Design the base plate of a 600 g classroom robot, which also holds and joins up its electronics; 2,000 a year, for dry rooms. Datum: above the axle's middle, x across, y backwards, in mm. M3 fixings: motors (±49.5, 15.6 and 25.6); caster (±15, 68 and 92); line sensors (±7, -23); controller (-24.13, 44.03), (24.13, 42.76), (-19.05, -8.04), (8.89, -8.04); battery (5.5, 66), (±29, 85); sensor tower (±8.5, -73.5). The 65 mm tyres have their inner faces at x = ±55 and their axle 12.5 below the plate. The motors' gearboxes lie under the plate at x = ±28 to ±47, y -11 to 37, only 1.3 below it. The controller covers x ±27, y -44 to 58, well above. The plate carries supply, motor and sensor circuits, with infrared pairs looking forward at both front corners, hand-set adjusters, a switch, and plugs for motors, cells and sensors, all placed as you like. The robot turns on the spot.

One plate has to carry both the load and the circuits, so it is a routed FR4 board, 1.6 mm thick. The tyres push up at the axle, and the caster's wheel at most 92 mm behind it. If the whole 5.9 N sat midway between them, the 106 mm waist would see 3 MPa.

The waist edges at x = ±53 leave 2 mm to the tyres. Ahead of the wheels the plate widens to 135 mm, which gives the infrared pairs their corners. The nose is an arc of 79 mm radius about the axle's middle, so in a turn on the spot no part of it sweeps wider than its tip. It leaves 3.4 mm of board ahead of the tower's holes. The tail ends at y = 106, with 12 mm corners.

Fixing holes are 3.2 mm. Pin headers get 1.0 mm holes, and the finer and heavier plugs get holes to suit their own pins. The four-pin socket at (-30.5, 5) stands over a gearbox, so its tails are clipped to 0.8 mm below the board. The adjusters stand outside the controller's outline, where a screwdriver reaches them.

The model, in FreeCAD:

```python
"""Chassis."""

import math
import FreeCAD as App
import Part
from FreeCAD import Vector

PITCH = 2.54
PIN_HOLE = 1.0
PCB = 1.6
XH_PITCH = 2.5
VH_PITCH = 3.96
VH_HOLE = 1.7
DF_PITCH = 2
DF_HOLE = 0.85
PH_PITCH = 2
PH_HOLE = 0.75
M3_CLEAR = 3.2
NOSE_R, BAY_X, BAY_Y, TAIL_Y, TAIL_R, BAY_R, TIP_R = 79, 53, 41, 106, 12, 2, 0.6
HALF_W = math.sqrt(NOSE_R**2 - BAY_Y**2)
SPARE_AT = (49.5, -20)
BOLT_Y = 20.6
BLOCK_X = 49.5
BLOCK_PITCH = 10
CASTER_Y = 80
CASTER_HOLES = (30, 24)
BAR_POST_AT = (7, -23)
HEADERS = {"power": (5, -32, -30), "right bridge": (2, -26, -35), "left bridge": (2, -17, -32), "enable": (3, -6.5, -41),
           "servo": (3, -3, -14), "radio": (4, 8, 4)}  # pins, x, y of the middle
RADIO_AT = (-30.5, 5)
RIBBON_SOCKET_AT = (0, -47)  # the middle of its pins; keyed and of a finer pitch, so that the ribbon and the supply's jumpers cannot change places
TRIMMER_AT, TRIMMER_PINS = [(48, -35), (29.5, -52.5)], [(-2.5, 2.2), (0, -2.8), (2.5, 2.2)]  # RM-065
EMITTER_AT = (55, -46)
RECEIVER_AT = (47.3, -46)
GREEN_LAMP_AT = [(29, -61.3), (15.7, -61)]
POWER_LAMP_AT = (-59.5, 49)
STORE_AT = (-59.5, 62)
LINE_SOCKET_AT = (17, -69.5)
MOTOR_SOCKET_AT, CELL_SOCKET_AT = (30, 70), (-59, 70)
SWITCH_AT = (-59, 81.5)
SWITCH_PINS, SWITCH_HOLE = [(0, k * 4.7) for k in (-1, 0, 1)], 1.6
MEGA_W, MEGA_BACK = 53.34, 58
MEGA_HOLES = [(13.97, 2.54), (15.24, 50.8), (66.04, 7.62), (66.04, 35.56)]
HOLDER_Y = 85
HOLDER_HOLES = [(5.5, -19), (-29, 0), (29, 0)]
NOSE_POST_AT = (8.5, -73.5)
SIDES = (-1, 1)


def pair(at):
    """A place and its mirror image, the robot's right first."""
    return [(side * at[0], at[1]) for side in SIDES]


def row(count, x=0, y=0):
    """The pins of a header along x."""
    return [(x + (k - (count - 1) / 2) * PITCH, y) for k in range(count)]


def mega(u, v):
    """A point of the controller's drawing on the robot."""
    return v - MEGA_W / 2, MEGA_BACK - u


def corners(solid, test):
    """The upright edges whose x and y pass the test."""
    return [e for e in solid.Edges if e.BoundBox.ZLength > PCB / 2 and test(e.CenterOfMass.x, e.CenterOfMass.y)]


def drills(places, d, pins=((0, 0),)):
    """Cylinders through the board, at every pin of every place."""
    return [Part.makeCylinder(d / 2, PCB + 2, Vector(x + u, y + v, -1)) for x, y in places for u, v in pins]


DECK_POSTS = [mega(*hole) for hole in MEGA_HOLES]
BLOCK_SCREWS = [(x, BOLT_Y + s * BLOCK_PITCH / 2) for x in (-BLOCK_X, BLOCK_X) for s in SIDES]
CASTER_POSTS = [(a * CASTER_HOLES[0] / 2, CASTER_Y + b * CASTER_HOLES[1] / 2) for a in SIDES for b in SIDES]
HOLDER_POSTS = [(x, HOLDER_Y + y) for x, y in HOLDER_HOLES]
CHASSIS_SCREWS = BLOCK_SCREWS + CASTER_POSTS + pair(BAR_POST_AT) + DECK_POSTS + HOLDER_POSTS + pair(NOSE_POST_AT)
TRIMMERS = [at for place in TRIMMER_AT for at in pair(place)]
GREEN_LAMPS = [at for place in GREEN_LAMP_AT for at in pair(place)]
DF_PINS = [(a * DF_PITCH / 2, b * DF_PITCH / 2) for a in SIDES for b in SIDES]
XH_PINS = [(s * XH_PITCH / 2, 0) for s in SIDES]
VH_PINS = [(s * VH_PITCH / 2, 0) for s in SIDES]
PH_PINS = [(k * PH_PITCH, 0) for k in range(-2, 3)]

nose = Part.Arc(Vector(-HALF_W, -BAY_Y, 0), Vector(0, -NOSE_R, 0), Vector(HALF_W, -BAY_Y, 0)).toShape()
side = [(HALF_W, -BAY_Y), (BAY_X, -BAY_Y), (BAY_X, BAY_Y), (HALF_W, BAY_Y), (HALF_W, TAIL_Y)]
rest = Part.makePolygon([Vector(x, y, 0) for x, y in side + [(-x, y) for x, y in reversed(side)]])
outline = Part.Wire([nose] + rest.Edges)
chassis = Part.Face(outline).extrude(Vector(0, 0, PCB))
chassis = chassis.makeFillet(TAIL_R, corners(chassis, lambda x, y: y > TAIL_Y - 0.01))
chassis = chassis.makeFillet(BAY_R, corners(chassis, lambda x, y: abs(y - BAY_Y) < 0.01 or abs(abs(x) - BAY_X) < 0.01))
chassis = chassis.makeFillet(TIP_R, corners(chassis, lambda x, y: abs(y + BAY_Y) < 0.01 and abs(x) > HALF_W - 0.01))

holes = drills(CHASSIS_SCREWS + pair(SPARE_AT), M3_CLEAR)
holes += drills([pin for header in HEADERS.values() for pin in row(*header)] + row(4, *RADIO_AT), PIN_HOLE)
for places, pins, d in ((TRIMMERS, TRIMMER_PINS, PIN_HOLE),
                        (pair(EMITTER_AT) + pair(RECEIVER_AT) + GREEN_LAMPS + [POWER_LAMP_AT], row(2), PIN_HOLE),
                        (pair(MOTOR_SOCKET_AT) + [STORE_AT], XH_PINS, PIN_HOLE),
                        (pair(LINE_SOCKET_AT), DF_PINS, DF_HOLE), ([RIBBON_SOCKET_AT], PH_PINS, PH_HOLE),
                        ([CELL_SOCKET_AT], VH_PINS, VH_HOLE), ([SWITCH_AT], SWITCH_PINS, SWITCH_HOLE)):
    holes += drills(places, d, pins)

result = chassis.cut(holes)
Part.show(result)
```
